Design the back half of a sealed outdoor housing for a 32 A car charger, 20,000 a year, for −30 to +50 °C, rain and 1.5 m drops. Measured from the middle of the seam, z toward the lid, it may be 42 mm deep and meets a lid 98 × 225 mm with 21 mm corners; the lid's groove, 3 mm deep and 1.1 to 3.9 mm inside the outline, holds a 2.4 mm silicone cord to be squeezed by a quarter, and its posts for 3.5 mm screws end at z −8, at (±35, ±98) and (±37.5, 0). It carries an M20 gland in each end at z −18, a 5 mm push-in vent, 13.5 mm cables that saddles with two 2.9 mm screws, 25 mm apart, clamp to 12.2 mm at y ±96 against 200 N, and a circuit board at z −28 on 2.9 mm screws at (±37, −72), (±37, 80), (−37, −12.5) and (37, 12.5). The board's six screw terminals, tightened from the lid's side, stand at (±9, 18), (±9, −44), (31, 63) and (21, 53).

The shell must seal, hold two cables and insulate, so I mould it in flame-retardant PC-ABS with 3 mm walls and 1° of draft, 38 mm deep. A tongue 1.2 mm high enters the lid's 3 mm groove and leaves 1.8 mm for the 2.4 mm cord: a quarter squeezed. Six posts meet the lid's at z −8. Their screws sit at the bottom of 8.2 mm wells, open to the back, which rubber plugs must close: the screw holes lead into the box, inside the cord's seal.

The end walls are drafted, but a gland needs a square seat, so I add a 28 mm wide pad inside each and face it flat outside, 2.8 to 3 mm thick round a 20.3 mm hole. Slides form these holes and the vent's recess.

Under each cable stand two screw bosses joined by two ribs, hollowed to 12.2 mm. Gussets along the cable stiffen the bosses against the 200 N pull. Six bosses carry the board.

The model, in build123d:

```python
"""Rear shell."""

from math import radians, tan
from build123d import *

DRAFT = 1
GRIP_D = 12.2
BITE_PITCH = 3.2
PILOT_D = 2.3
BOSS_D = 6
PILOT_DEEP = 8.5
BOX_W, BOX_L, BOX_R, REAR_D, WALL = 98, 225, 21, 38, 3
FLOOR = WALL - REAR_D
TONGUE_IN = 1.6
TONGUE_H = 1.2
CASE_SCREWS = [(s * x, y) for s in (-1, 1) for x, y in ((35, 98), (37.5, 0), (35, -98))]
POST_Z = -8
WELL_Z = -10.5
WELL_D = 8.2
PLUG_HEAD_D = 10.6
PLUG_HEAD_T = 1
GLAND_Z = -18
GLAND_Y = 111.8
GLAND_WALL = 3
GLAND_M = 20
SADDLE_Y = 96
SADDLE_W = 9
SADDLE_SCREWS, RIBS = [(-12.5, 0), (12.5, 0)], [(0, -BITE_PITCH), (0, BITE_PITCH)]
VENT, VENT_D, VENT_WELL, VENT_Z = (22, 0), 5, 9, -1.8  # sunk in the end wall at -y, measured from the gland's seat there
POWER_Z = -28
POWER_SCREWS = [(x, y) for x in (-37, 37) for y in (-72, 80)] + [(-37, -12.5), (37, 12.5)]
TERMINALS = {"L in": (-9, 18), "N in": (9, 18), "L out": (-9, -44), "N out": (9, -44), "PE in": (31, 63), "PE out": (21, 53)}
SEATS = {side: Pos(0, side * GLAND_Y, GLAND_Z) * Rot(-90 * side, 0, 0) for side in (1, -1)}  # of the glands, on the box
BASE = (Align.CENTER, Align.CENTER, Align.MIN)
CUT = Mode.SUBTRACT
CENTRE = [(0, 0)]


def down(z):
    return Plane((0, 0, z), x_dir=(-1, 0, 0), z_dir=(0, 0, -1))


def rounds(places, d, z0, z1, taper=0, mode=Mode.ADD, frame=Pos()):
    """Posts or holes, d across at z0, that narrow toward z1."""
    length = abs(z1 - z0)
    with Locations([frame * Pos(x, y, z0) * Rot(180 * (z1 < z0), 0, 0) for x, y in places]):
        if taper:
            Cone(d / 2, d / 2 - length * tan(radians(taper)), length, align=BASE, mode=mode)
        else:
            Cylinder(d / 2, length, align=BASE, mode=mode)


def pilots(places, z0, z1, d=PILOT_D, frame=Pos()):
    """Holes for tapping screws."""
    rounds(places, d + 0.1, z0, z1, 0.6, CUT, frame)


def pads(places, w, h, z0, z1, taper=0, mode=Mode.ADD):
    """Rectangular posts or holes, w by h at z0, that narrow toward z1."""
    with BuildSketch([Plane((x, y, z0), x_dir=(1, 0, 0), z_dir=(0, 0, z1 - z0)) for x, y in places]) as plan:
        Rectangle(w, h)
    for face in plan.sketch.faces():
        extrude(face, abs(z1 - z0), taper=taper, mode=mode)


def outline(inset):
    return RectangleRounded(BOX_W - 2 * inset, BOX_L - 2 * inset, BOX_R - inset)


def cradle(height, deep, gusset):
    """Two bosses and two ribs under a cable that runs along Y."""
    with BuildPart() as part:
        rounds(SADDLE_SCREWS, BOSS_D, 0, -height, -0.6)
        pads(RIBS, 2 * SADDLE_SCREWS[1][0], 1.9, -height, 0, 0.6)
        pads(SADDLE_SCREWS, 1.8, gusset, -height, -1, 0.6)  # gussets against the cable's pull
        Cylinder(GRIP_D / 2, SADDLE_W, rotation=(90, 0, 0), mode=CUT)
        pilots(SADDLE_SCREWS, 0, -deep)
    return part.part


with BuildPart() as part:
    with BuildSketch(down(0)):
        outline(0)
    extrude(amount=REAR_D, taper=DRAFT)
    fillet(part.edges().group_by(Axis.Z)[0], 4)
    with BuildSketch():
        outline(TONGUE_IN)
    extrude(amount=TONGUE_H)
    with BuildPart(mode=CUT) as room:
        with BuildSketch(down(TONGUE_H)):
            outline(WALL)
        extrude(amount=TONGUE_H - FLOOR, taper=DRAFT)
        fillet(room.edges().group_by(Axis.Z)[0], 1)
    for s in (-1, 1):  # a square seat for the gland; the locknut's leans by 0.55 degrees of draft
        pads([(0, s * (GLAND_Y - GLAND_WALL + 1))], 28, 2.05, FLOOR, GLAND_Z + 14, 0.55)
        rounds(CENTRE, 28, 0, 2, mode=CUT, frame=SEATS[s])
        rounds(CENTRE, GLAND_M + 0.3, 0, -GLAND_WALL, mode=CUT, frame=SEATS[s])
        add(cradle(GLAND_Z - FLOOR, GLAND_Z - FLOOR, 14).moved(Pos(0, s * SADDLE_Y, GLAND_Z)))
    rounds(CASE_SCREWS, WELL_D + 4, FLOOR, POST_Z, DRAFT)
    rounds(CASE_SCREWS, WELL_D, -REAR_D, WELL_Z, DRAFT, CUT)
    rounds(CASE_SCREWS, PLUG_HEAD_D + 0.3, -REAR_D, PLUG_HEAD_T - REAR_D, DRAFT, CUT)
    rounds(CASE_SCREWS, 4.2, WELL_Z, POST_Z, mode=CUT)
    rounds(POWER_SCREWS, BOSS_D + 0.5, FLOOR, POWER_Z, DRAFT)
    pilots(POWER_SCREWS, POWER_Z, POWER_Z - PILOT_DEEP)
    pads(TERMINALS.values(), 10, 1.8, FLOOR, POWER_Z, DRAFT)  # ribs that bear the screwdriver's push
    pads([(VENT[0], WALL / 2 - GLAND_Y - VENT_Z)], 11, WALL + 0.3, FLOOR, GLAND_Z + 6, 0.55)  # backs the vent's recess
    rounds([VENT], VENT_WELL, VENT_Z, 2, -DRAFT, CUT, SEATS[-1])
    rounds([VENT], VENT_D, VENT_Z, VENT_Z - WALL - 0.1, mode=CUT, frame=SEATS[-1])

result = part.part
```
